Three air breakers in a 0.4 kV switchboard each feed or tap the main busbars from their upper terminals. This short conductor serves the lowest busbar.

Coordinates: y from the panel's front, z from its floor.

- Breaker terminal: 100 mm wide, y = 310 to 384, top at z = 860. It has two M16 threads, 50 mm apart, at y = 350, and is bolted from above.
- Busbar: 100 mm high, centred on z = 1050, rear face at y = 366. It has two M16 threads, 50 mm apart, straight above the terminal's, and is bolted from behind. The joint should use the bar's full height.
- Other live conductors stand behind, from y = 454. Keep at least 20 mm from them.
- 2309 A continuous, at no more than 2.5 A/mm² anywhere.
- Indoor air; joints must stay sound for years without care. The works can tin copper up to 1500 mm long.
- Quantity: 120 a year.

A plain angle rising at the busbar's rear face, y = 366, would start its bend at y = 350, right at the terminal's bolts. So the bar runs back to the terminal's end before it bends, and turns up at y = 400. Its inside radius is 16 mm, one thickness of the bar. A joggle at 45° then brings it 34 mm forward onto the busbar. The joggle ends just below the busbar, so the lap is flat over the full 100 mm.

The section is 100 x 16 mm: 1.44 A/mm² in the plain bar and 2309 / ((100 - 2 x 17.5) x 16) = 2.2 A/mm² across a pair of bolt holes, within the limit. The rearmost face, at y = 416, keeps 38 mm to the conductors behind.

It is ETP copper bar, bent and drilled. At about 320 mm of bar it fits the bath easily, and both laps are tinned against oxidation.

The model, in CadQuery:

```python
"""Bus dropper A."""

import math

import cadquery as cq


def about(size, middle=0):
    """The two ends of a size that is centred on middle."""
    return middle - size / 2, middle + size / 2


def row(count, pitch, middle=0):
    """Evenly spaced places, centred on middle."""
    return [middle + (k - (count - 1) / 2) * pitch for k in range(count)]


CLEAR = {4: 4.5, 6: 6.6, 8: 9, 10: 11, 12: 13.5, 16: 17.5}
BAR_W = 100
LAP = about(50)
MAIN_T = 16  # all bars in air are 100 x 16, and carry 1.44 A/mm2; the long ones are tapped M16
BUS_Y = 350
BUS_Z = row(3, 185, 1235)
SHORT_Y = 400
ACB_Y = (30, 310)
UPPER_TERMINAL = 860
TERMINAL_Y = 350

phase = 0
terminal = UPPER_TERMINAL
run = SHORT_Y
level = BUS_Z[phase]
lap = BUS_Y + MAIN_T

h, knee = MAIN_T / 2, level - BAR_W / 2 - 10
joggle = knee - (run - lap)  # the 45 degree joggle starts here and ends at the knee
mitre = h * math.tan(math.radians(22.5))
start, top = ACB_Y[1] + 10, level + BAR_W / 2

right = [
    (start, terminal),
    (run + MAIN_T, terminal),
    (run + MAIN_T, joggle + mitre),
    (lap + MAIN_T, knee + mitre),
    (lap + MAIN_T, top),
]
left = [
    (start, terminal + MAIN_T),
    (run, terminal + MAIN_T),
    (run, joggle - mitre),
    (lap, knee - mitre),
    (lap, top),
]

dropper = cq.Workplane("YZ").polyline(right + left[::-1]).close().extrude(BAR_W / 2, both=True)

# the inside radius of each bend is one thickness
for inner, outer in [(left[1], right[1]), (left[2], right[2]), (right[3], left[3])]:
    dropper = dropper.edges(cq.selectors.NearestToPointSelector((0, *inner))).fillet(MAIN_T)
    dropper = dropper.edges(cq.selectors.NearestToPointSelector((0, *outer))).fillet(2 * MAIN_T)

terminal_holes = (
    cq.Workplane("XY", origin=(0, TERMINAL_Y, terminal))
    .pushPoints([(u, 0) for u in LAP])
    .circle(CLEAR[16] / 2)
    .extrude(MAIN_T)
)
lap_holes = (
    cq.Workplane("XZ", origin=(0, lap, level))
    .pushPoints([(u, 0) for u in LAP])
    .circle(CLEAR[16] / 2)
    .extrude(-MAIN_T)
)

result = dropper.cut(terminal_holes).cut(lap_holes)
```
